This piece holds three planet gears still against a fixed axle, so that the ring gear round them turns the wheel. Zero is its face toward the planets; distances run away from them.

The axle is 14.99 across, with a circlip as a stop at 0 and a 6 mm cross hole at 8.5. A shim and a wheel bearing follow at 14; the bearing's inner ring is 20.4 across. The planets turn on 8 mm pins at radius 29.7, 120° apart, and pass 2 mm in front of the face. The pins' tails are upset at the back.

The turning shell leaves a room of 50 mm radius to a depth of 4, narrowing to 44 at its floor at 10. Beyond the floor there is a 32 mm bore.

At the peak the three pins together bring 37 N m. Each takes 412 N, acting 9 mm in front of the face. Volume: 5,000 a year.

A disc with a hub is a shape that powder pressing makes in one stroke, pin holes included, so I choose sintered steel. Only the bore and the pin holes are reamed, and the cross hole is drilled.

The disc is 78 across and 5 thick. That leaves 5.3 mm of metal outside each pin hole and 5 mm of air to the shell's floor. The holes are countersunk to 9.6 at the back, where the pin tails spread and lock flush.

The hub is 28 across, so it enters the 32 mm bore with 2 mm all round, and it ends at 14 against the shim. Its 15 mm bore slides on the axle.

Torque leaves through a 6 mm cross hole at 8.5. At the axle's surface 37 N m is 2.5 kN on each side. The hub's wall there is 6.5 thick. A 26 mm pin with tapered ends bears on about 4.2 of it, which spreads the force over 25 mm². The hole lies 0.5 behind the disc and leaves 2.5 mm to the hub's end.

CAD program (FreeCAD, mm):

```python
"""Carrier, built about z, the axle. The face toward the planets, the brief's zero, is at z = -23; the brief's distances run from it toward -z."""

import math
import FreeCAD as App
import Part
from FreeCAD import Vector

EDGE = 0.3
FAR_BOSS_Z = -48
FAR_LIP = 1.5
FAR_BEARING = (15, 32, 9, 20.4)  # 6002
PLANET_BEARING = (8, 22, 7, 12.5)  # 608
FAR_BEARING_Z = FAR_BOSS_Z + FAR_LIP
SHIM_T = 0.5
MODULE = 0.9
SUN_TEETH, PLANET_TEETH, PLANETS = 24, 42, 3
PLANET_R = MODULE * (SUN_TEETH + PLANET_TEETH) / 2
CARRIER_R, CARRIER_T, CARRIER_Z, CARRIER_HUB_R = 39, 5, -23, 14
CARRIER_END_Z = FAR_BEARING_Z + FAR_BEARING[2] + SHIM_T
CROSS_PIN_D = 6
CROSS_PIN_Z = -31.5
PIN_HEAD = 0.8
HUB_FILLET = 0.4

CARRIER_BORE_R = FAR_BEARING[0] / 2

back = CARRIER_Z - CARRIER_T

# half section, revolved about z
outline = Part.makePolygon([
    Vector(CARRIER_HUB_R, 0, back - HUB_FILLET),
    Vector(CARRIER_HUB_R, 0, CARRIER_END_Z),
    Vector(CARRIER_BORE_R, 0, CARRIER_END_Z),
    Vector(CARRIER_BORE_R, 0, CARRIER_Z - EDGE),
    Vector(CARRIER_BORE_R + EDGE, 0, CARRIER_Z),
    Vector(CARRIER_R, 0, CARRIER_Z),
    Vector(CARRIER_R, 0, back),
    Vector(CARRIER_HUB_R + HUB_FILLET, 0, back),
])
mid = HUB_FILLET * (1 - math.sqrt(0.5))
fillet = Part.Arc(
    Vector(CARRIER_HUB_R + HUB_FILLET, 0, back),
    Vector(CARRIER_HUB_R + mid, 0, back - mid),
    Vector(CARRIER_HUB_R, 0, back - HUB_FILLET),
).toShape()
section = Part.Face(Part.Wire(outline.Edges + [fillet]))
carrier = section.revolve(Vector(0, 0, 0), Vector(0, 0, 1), 360)

# cross pin hole, through both walls of the hub
cross_hole = Part.makeCylinder(CROSS_PIN_D / 2, 2 * CARRIER_R, Vector(-CARRIER_R, 0, CROSS_PIN_Z), Vector(1, 0, 0))
carrier = carrier.cut(cross_hole)

# planet pin holes, countersunk at 90 degrees from both faces
pin_r = PLANET_BEARING[0] / 2
head_r = pin_r + PIN_HEAD
edge_r = pin_r + EDGE
for k in range(PLANETS):
    angle = 2 * math.pi * k / PLANETS
    x, y = PLANET_R * math.cos(angle), PLANET_R * math.sin(angle)
    carrier = carrier.cut(Part.makeCylinder(pin_r, CARRIER_T + 2, Vector(x, y, back - 1)))
    carrier = carrier.cut(Part.makeCone(head_r, 0, head_r, Vector(x, y, back)))
    carrier = carrier.cut(Part.makeCone(edge_r, 0, edge_r, Vector(x, y, CARRIER_Z), Vector(0, 0, -1)))

result = carrier
Part.show(result)
```
